- Closes the open left side of a soldering iron's controller case and carries a circuit board on its inside.
- Datum: the case's lower front corner; y to the rear, z up.
- Case: 150 mm deep, 228 high. Its edges end 1.4 mm short of the lid's seat.
- The seat is four posts with M3 threads at y 29 and 136, z 10 and 218.
- Board: 96 wide, 110 high, on 8 mm M3 standoffs at y 41 and 127, z 46 and 146.
- An M4 earth stud is needed at y 110, z 22.
- About 25 W of heat must leave; cool air enters through slots in the case's rear wall.
- The case holds mains voltage, so no finger may get in.
- 300 a year.

Warm air rises past the board, so the way out belongs above it. Ten slots of 3 x 44 mm sit at z 162 to 206, clear of the board's top at 151. They open about 1,300 mm², and 3 mm is too narrow for a finger.

The lid rests on the posts, which leaves a gap of 1.4 mm along the case's edges. At front and rear an 8 mm lip folds over the outside and overlaps the case by 5.4 mm, so those gaps are hidden and the lid finds its place before the screws go in. Top and bottom have no lips.

The lips stand 151 mm apart inside, 0.5 mm clear of the case at each end. At 150 mm, just the case's depth, the lid wouldn't go on once it is painted: the paint on lid and case, four coats of about 0.07 mm, makes that 0.3 mm too tight. At 151 mm, 0.7 mm is left for the paint's and the bends' scatter.

It is 1.2 mm DC01, lasered, bent twice and powder coated. The standoffs are pressed into 4.2 mm holes. The earth stud's hole is masked in the paint, since a loose lid over mains parts needs its own earth.

The part in CadQuery (millimetres):

```python
"""Control lid."""

import cadquery as cq

CLEAR = {2.5: 2.9, 3: 3.4, 4: 4.5, 5: 5.5, 6: 6.6, 8: 9}
STANDOFF_HOLE = 4.2
SHEET = 1.2
CASE_D = 150
LIP_PLAY = 0.5  # between each lip and the case, for paint and bends
CONTROL_H = 228
CASE_POST_Y = (29, 136)
CASE_POST_IN = 10
BOARD_HOLE_IN = 5
IRON_BOARD = (110, 96)
IRON_BOARD_AT = (84, 96)
LID_EARTH_AT = (110, 22)


def case_posts(h):
    return [(y, z) for y in CASE_POST_Y for z in (CASE_POST_IN, h - CASE_POST_IN)]


out = LIP_PLAY + SHEET
inside = (
    cq.Workplane("XY", origin=(SHEET, -LIP_PLAY, 0))
    .box(8 - SHEET, CASE_D + 2 * LIP_PLAY, CONTROL_H, centered=False)
    .edges("|Z and <X")
    .fillet(SHEET)
)
lid = (
    cq.Workplane("XY", origin=(0, -out, 0))
    .box(8, CASE_D + 2 * out, CONTROL_H, centered=False)
    .edges("|Z and <X")
    .fillet(2 * SHEET)
    .cut(inside)
)

posts = cq.Workplane("YZ").pushPoints(case_posts(CONTROL_H)).circle(CLEAR[3] / 2).extrude(SHEET)
earth = cq.Workplane("YZ").center(*LID_EARTH_AT).circle(CLEAR[4] / 2).extrude(SHEET)  # earth stud, masked in the paint
board_holes = (
    cq.Workplane("YZ")
    .center(*IRON_BOARD_AT)
    .rect(IRON_BOARD[1] - 2 * BOARD_HOLE_IN, IRON_BOARD[0] - 2 * BOARD_HOLE_IN, forConstruction=True)
    .vertices()
    .circle(STANDOFF_HOLE / 2)
    .extrude(SHEET)
)
vents = (  # warm air leaves here
    cq.Workplane("YZ")
    .pushPoints([(46 + 8 * k, 184) for k in range(10)])
    .slot2D(44, 3, 90)
    .extrude(SHEET)
)

result = lid.cut(posts).cut(earth).cut(board_holes).cut(vents)
```
